Please design the top sheet of a quadcopter's floor, which also forms the tail. It clamps four 5 mm arms, lying at 34.7 degrees to x, against a sheet below; each carries 15 N of lift at (±85.2, ±68).

From the frame centre, tail at +y: M3 screws pass through to posts at (±14.6, ±25.7) and (±13.2, 77). Six more M3 screws come up from below and must find a strong thread in this sheet: two at (±12.7, 0), and four at (±15.25, ±15.25) that carry the flight boards, where little may stand above the surface. Smaller boards use M3 holes at (±10, ±10).

A video transmitter sits on the tail, on a 30.5 mm M3, 25.5 mm M2 or 20 mm M2 square. Keep the 12 x 19.4 mm centre opening, and stay outside the 63.5 mm propeller radius. Quantity is 800 a year.

Laminate this thin won't hold a cut M3 thread, so the six screws get steel broaching nuts, pressed in from above so that tightening pulls them home. Their holes are 4.2 mm.

The nuts set the thickness. At the four board screws I sink a 5.8 mm seat 1 mm deep, so a 1.5 mm nut head stands only 0.5 mm proud. In a 3 mm sheet that leaves 2 mm round the nut's 1.5 mm shank.

The sheet is phenolic laminate, routed, which needs no tooling. Wings out to (25.5, 25.6) clamp the arms past their outer screws. The tail is 29.6 mm wide along the transmitter and 36.6 mm at its widest, which clears the propeller discs by 3.4 mm in plan.

All three transmitter patterns share a centre at y = 52.8. The 20 mm one uses lengthwise slots, 2.3 x 8.4 mm, so that board can shift. Windows between the holes save weight.

CAD program (CadQuery, mm):

```python
"""Upper plate."""

import cadquery as cq

UPPER_T = 3
M3_HOLE = 3.2  # ISO 273, fine
NUT_HOLE = 4.2
NUT_SEAT_D, NUT_SEAT_DEPTH = 5.8, 1  # leaves 2 of laminate round a shank of 1.5
CORNER_R = 1.2
WINDOW_R = 0.9
PLATE_CHAMFER = 0.5
MID_POST_X, MID_POST_Y = 14.6, 25.7
TAIL_POST_X, TAIL_POST_Y = 13.2, 77
KEY_SCREW_X = 12.7
STACK = 30.5  # flight stack pattern, 30.5 x 30.5 M3
MINI_STACK = 20  # flight stack pattern, 20 x 20 M3
VIDEO_Y = 52.8
VIDEO_SMALL, VIDEO_SMALL_HOLE = 25.5, 2.1  # video transmitter pattern, 25.5 x 25.5 M2
VIDEO_SLOT_Y, VIDEO_SLOT_L, VIDEO_SLOT_W = 9.8, 8.4, 2.3
BELLY_WINDOW = (12, 19.4)
WING = [(25.5, 25.6, 2), (25.5, 14.3, 2), (18, 6.2, 7)]
WAISTED = WING + [(x, -y, r) for x, y, r in reversed(WING)]
UPPER_HALF = [
    (0, 73.2, 8), (7.5, 74.8), (10.5, 80.6, 2), (14.6, 80.6, 2), (16.8, 78.4, 2), (16.8, 74.6), (15.4, 72.6), (18.3, 70.4), (18.3, 66.8),
    (14.8, 63.6, 3), (14.8, 42.6, 3), (18.3, 39.4), (18.3, 36), (16.6, 34.4), (17, 31, 2), *WAISTED, (17, -30.6, 3), (0, -25.8, 32),
]
UPPER_CENTRE_WINDOW = [(2.1, 66.8), (3.6, 56.6), (0, 53.4)]
UPPER_KITE_WINDOW = [(0, 22.8), (3.6, 19.4), (2, 15)]  # its +x half
UPPER_SIDE_WINDOW = [(8.7, 53.6), (8.7, 49.4), (3.1, 45.4), (3.1, 51)]


def pair(x, y):
    return [(-x, y), (x, y)]


def square(side, y=0):
    return pair(side / 2, y - side / 2) + pair(side / 2, y + side / 2)


def flipped(corners):
    return [(-x, *rest) for x, *rest in reversed(corners)]


def whole(half):
    """The corners of an outline that is the same on both sides of x = 0."""
    return half + flipped([corner for corner in half if corner[0]])


def profile(corners, radius=CORNER_R):
    """A flat shape with rounded corners; a corner's third number is a radius of its own."""
    points = [corner[:2] for corner in corners]
    shape = cq.Sketch().polygon(points + points[:1])
    for corner in corners:
        x, y, r = (*corner, radius)[:3]
        shape = shape.reset().vertices(cq.selectors.NearestToPointSelector((x, y, 0))).fillet(r)
    return shape


MID_POSTS = pair(MID_POST_X, -MID_POST_Y) + pair(MID_POST_X, MID_POST_Y)
TAIL_POSTS = pair(TAIL_POST_X, TAIL_POST_Y)
KEY_SCREWS = pair(KEY_SCREW_X, 0)

windows = (
    cq.Workplane("XY")
    .placeSketch(
        profile(UPPER_SIDE_WINDOW, WINDOW_R),
        profile(flipped(UPPER_SIDE_WINDOW), WINDOW_R),
        profile(whole(UPPER_CENTRE_WINDOW), WINDOW_R),
        profile(whole(UPPER_KITE_WINDOW), WINDOW_R),
        cq.Sketch().rect(*BELLY_WINDOW).vertices().fillet(CORNER_R),
    )
    .extrude(UPPER_T)
)

plate = (
    cq.Workplane("XY")
    .placeSketch(profile(whole(UPPER_HALF)))
    .extrude(UPPER_T)
    .edges(">Z")
    .chamfer(PLATE_CHAMFER)
    .cut(windows)
)

result = (
    plate.copyWorkplane(cq.Workplane("XY", origin=(0, 0, UPPER_T)))
    .pushPoints(pair(MINI_STACK / 2, VIDEO_Y - VIDEO_SLOT_Y) + pair(MINI_STACK / 2, VIDEO_Y + VIDEO_SLOT_Y))
    .slot2D(VIDEO_SLOT_L, VIDEO_SLOT_W, 90)
    .cutBlind(-UPPER_T)
    .pushPoints(MID_POSTS + TAIL_POSTS + square(MINI_STACK) + square(STACK, VIDEO_Y))
    .hole(M3_HOLE)
    .pushPoints(square(VIDEO_SMALL, VIDEO_Y))
    .hole(VIDEO_SMALL_HOLE)
    .pushPoints(KEY_SCREWS)
    .hole(NUT_HOLE)
    .pushPoints(square(STACK))  # sunk nuts, since the plate is too thin to tap
    .cboreHole(NUT_HOLE, NUT_SEAT_D, NUT_SEAT_DEPTH)
)
```
